Dust and grit must stay out of the upper ball row of a caster's swivel head, and its grease must stay in. The part sits between the turning crown of the fork and the fixed cap above it.

Datum: the crown's flat land, which runs from 30 to 31.5 mm radius. Outside that, the crown falls away with a radius of 8.5 mm. Inside it, the crown rounds down into the ball track with a radius of 4 mm. The balls reach out to 28.5 mm radius. The cap's underside is 2.1 mm above the datum at 32 mm radius and curves down to 1.65 mm at its edge, at 37 mm.

The head has 0.3 mm of end play. When the fork tilts, the gap opens by up to 0.4 mm on one side. Turning is slow and by hand force, so drag must stay low. Lithium grease inside, dust and some water outside. It is dropped in by hand during assembly, with no fastening. We need 200,000 a year.

Grease inside and a gap that changes by 0.4 mm call for a soft lip of nitrile rubber. I choose 70 Shore A and compression moulding.

The foot reaches from 29 to 35 mm radius. Its underside follows the crown's land and falling shoulder, so the ring centres itself and needs no fastening. The 29 mm bore lies 0.5 mm outside the balls. Above the land the foot is only 0.9 mm high, clear of the cap.

From the foot's outer edge, a lip leans outward at 35 degrees. It is about 0.8 mm thick, so it bends easily and drags little. Its free tip stands 0.6 mm higher than the cap allows. That is more than the 0.4 mm by which the gap can open, so the lip keeps touching when the fork tilts. The tip ends at about 36 mm radius, under the cap's edge.

The part in OpenSCAD (millimetres):

```openscad
// Dust ring. A lip seal: its foot is pressed on the crown's shoulder, which centres it, and its lip wipes the cap.

$fn = 96;

BALL_D = 6;
TRACK_PLAY = 0.15;
TRACK_R = BALL_D / 2 + TRACK_PLAY / 4;
TRACK_WRAP = 40;  // flank angle of the crown's tracks
TRACK_EDGE = 4;   // edge radius of the crown's tracks
UPPER_R = 25.5;
UPPER_Z = (TRACK_R + TRACK_EDGE) * cos(TRACK_WRAP) - TRACK_EDGE;
CAP_WRAP = 40;
CAP_BEND = 7;
BRIM_BEND = 30;
CAP_Z = UPPER_Z + (TRACK_R + CAP_BEND) * cos(CAP_WRAP) - CAP_BEND;
SEAL_R = 35;
SEAL_BORE_R = 29;  // its foot lies close round the balls
SEAL_H = 0.9;
SEAL_LIP_T = 1;
SEAL_LEAN = 35;
SEAL_SQUEEZE = 0.6;  // the cap bends the lip down by this
SEAL_BLEND = 0.5;  // between foot and lip
LAND_R = 31.5;
SHOULDER_R = 8.5;

// Points of an arc about c, from angle a to angle b, both ends included
function arc(c, r, a, b, steps = 16) =
    [for (i = [0 : steps]) c + r * [cos(a + (b - a) * i / steps), sin(a + (b - a) * i / steps)]];

// Half section of all that lies under the cap's turned-down brim, grown by lift.
module cap_form(lift) {
    brim_r = UPPER_R + (TRACK_R + CAP_BEND) * sin(CAP_WRAP);
    top = CAP_Z + lift;
    bend = BRIM_BEND + lift;
    polygon(concat(
        [[0, top - bend], [0, top]],
        arc([brim_r, top - bend], bend, 90, 0, steps = 96)
    ));
}

// The crown's upper face under the foot: rounded track edge, flat land at z = 0, rounded shoulder
edge_r = UPPER_R + (TRACK_R + TRACK_EDGE) * sin(TRACK_WRAP);
edge_angle = asin((edge_r - SEAL_BORE_R) / TRACK_EDGE);
shoulder_angle = asin((SEAL_R - LAND_R) / SHOULDER_R);

tip_r = SEAL_R + CAP_Z * tan(SEAL_LEAN);
tip_z = SEAL_H + CAP_Z;
root_r = SEAL_R - SEAL_LIP_T;
setback = SEAL_BLEND * tan((90 - SEAL_LEAN) / 2);

module seal_profile() {
    polygon(concat(
        arc([LAND_R, -SHOULDER_R], SHOULDER_R, 90, 90 - shoulder_angle),
        [
            [SEAL_R, SEAL_H],
            [tip_r, tip_z],
            [tip_r - SEAL_LIP_T, tip_z]
        ],
        arc([root_r - setback, SEAL_H + SEAL_BLEND], SEAL_BLEND, -SEAL_LEAN, -90),
        [[SEAL_BORE_R, SEAL_H]],
        arc([edge_r, -TRACK_EDGE], TRACK_EDGE, 90 + edge_angle, 90)
    ));
}

module seal() {
    rotate_extrude($fn = 360)
        intersection() {
            seal_profile();
            cap_form(SEAL_SQUEEZE);
        }
}

seal();
```
